Three of these sit between the magnet body and the counterplate of a small spring-applied brake, on a 45 mm circle at 30°, 150° and 270°, each round an M2 screw. Stacked from the body's face, the room they keep open must hold a 0.2 mm air gap, a 1.3 mm armature and a 1 mm friction disc. The armature slides along them in notches 4.05 mm wide and leans on them with about 3 N each when braking. The disc is 40.6 mm across and must turn free of them, yet stay roughly centred when its rotor isn't fitted. The coil's magnetic field is close by. That makes 6,000 a year.

Length is what matters: 0.2 + 1.3 + 1 = 2.5 mm. An error of 0.1 would be half the air gap, so each spacer is turned from bar and faced to size.

Stainless 303 is barely magnetic, so the spacers don't lead the coil's field past the gap, and they need no plating that would change their length.

The outside is 3.8 mm, which leaves the armature 0.25 of play in its notches. It also puts the spacers' inner sides at 20.6 mm from the centre, 0.3 clear of the disc's edge. The loose disc can then shift by at most 0.6 mm. A 2.2 mm bore clears the M2 screw, and the wall is 0.8 mm.

CAD program (FreeCAD, mm):

```python
"""Brake spacer."""

import FreeCAD as App
import Part
from FreeCAD import Vector

CLEAR = {2: 2.2, 2.5: 2.7, 3: 3.4}
BRAKE_GAP = 0.2
ARMATURE_T = 1.3
DISC_T = 1
SPACER_D = 3.8
SPACER_H = BRAKE_GAP + ARMATURE_T + DISC_T

spacer = Part.makeCylinder(SPACER_D / 2, SPACER_H)
bore = Part.makeCylinder(CLEAR[2] / 2, SPACER_H + 2, Vector(0, 0, -1))

result = spacer.cut(bore)
Part.show(result)
```
